Under a gripper's piston, this part carries the ring magnet that works the position switches. The piston has a spigot 20.9 mm across, with a 0.3 mm chamfer round its end, which is the datum; the piston's underside is 2.7 mm above it. The magnet is brittle, 31 mm outside, 24 mm inside and 2.5 mm thick, and must be centred there without being clamped. An M5 bolt with an 8.5 mm head passes through from below and clamps this part to the spigot. At each closing stroke it lands with up to 436 N on a fixed ring, 10 mm inside and 15 mm outside. It runs in a 32 mm bore. 2,000 are made a year, and the part must not be magnetic.

The holder is a thin flange with a short hub, turned from 6061-T6, which doesn't divert the magnet's field, and anodised.

The flange is 1 mm thick and 31.4 mm across, so it covers the magnet and stays 0.3 mm clear of the bore. Inside its chamfer, the spigot's end backs it out to 20.3 mm, well beyond the 15 mm stop ring, so each landing squeezes the flange and doesn't bend it.

The hub is 23.7 mm outside, to centre the magnet loosely, and 21 mm inside, to go over the spigot. It rises 2.6 mm above the flange, 0.1 mm short of the piston. The bolt therefore clamps flange and spigot together and never loads the hub. The magnet keeps 0.2 mm of axial room.

The part in build123d (millimetres):

```python
"""Magnet holder, hub upward. z = 0 is the flange's underside; the spigot's end, the datum, rests on the flange at z = 1."""

from build123d import *

THREADS = {2: (0.4, 1.6, 2.4), 4: (0.7, 3.3, 4.5), 5: (0.8, 4.2, 5.5)}
EDGE = 0.3  # edge break and lead-in
MAGNET_ID = 24
MAGNET_T = 2.5
MAGNET_PLAY, MAGNET_ROOM = 0.3, 0.2  # the bolt clamps through the spigot, and never the magnet
HOLDER_D = 31.4
HOLDER_FLANGE = 1
SPIGOT_D = 21
HOLDER_H = HOLDER_FLANGE + MAGNET_T + MAGNET_ROOM / 2


def turned(points):
    """A solid of revolution about Z through (radius, z) points."""
    with BuildPart() as solid:
        with BuildSketch(Plane.XZ):
            Polygon(*points, align=None)
        revolve(axis=Axis.Z)
    return solid.part


r, hub_r, hole_r = HOLDER_D / 2, (MAGNET_ID - MAGNET_PLAY) / 2, THREADS[5][2] / 2
with BuildPart() as holder:
    add(turned([
        (hole_r, 0), (r - EDGE, 0), (r, EDGE), (r, HOLDER_FLANGE), (hub_r, HOLDER_FLANGE), (hub_r, HOLDER_H - EDGE), (hub_r - EDGE, HOLDER_H),
        (SPIGOT_D / 2 + EDGE, HOLDER_H), (SPIGOT_D / 2, HOLDER_H - EDGE), (SPIGOT_D / 2, HOLDER_FLANGE), (hole_r, HOLDER_FLANGE),
    ]))

result = holder.part
```
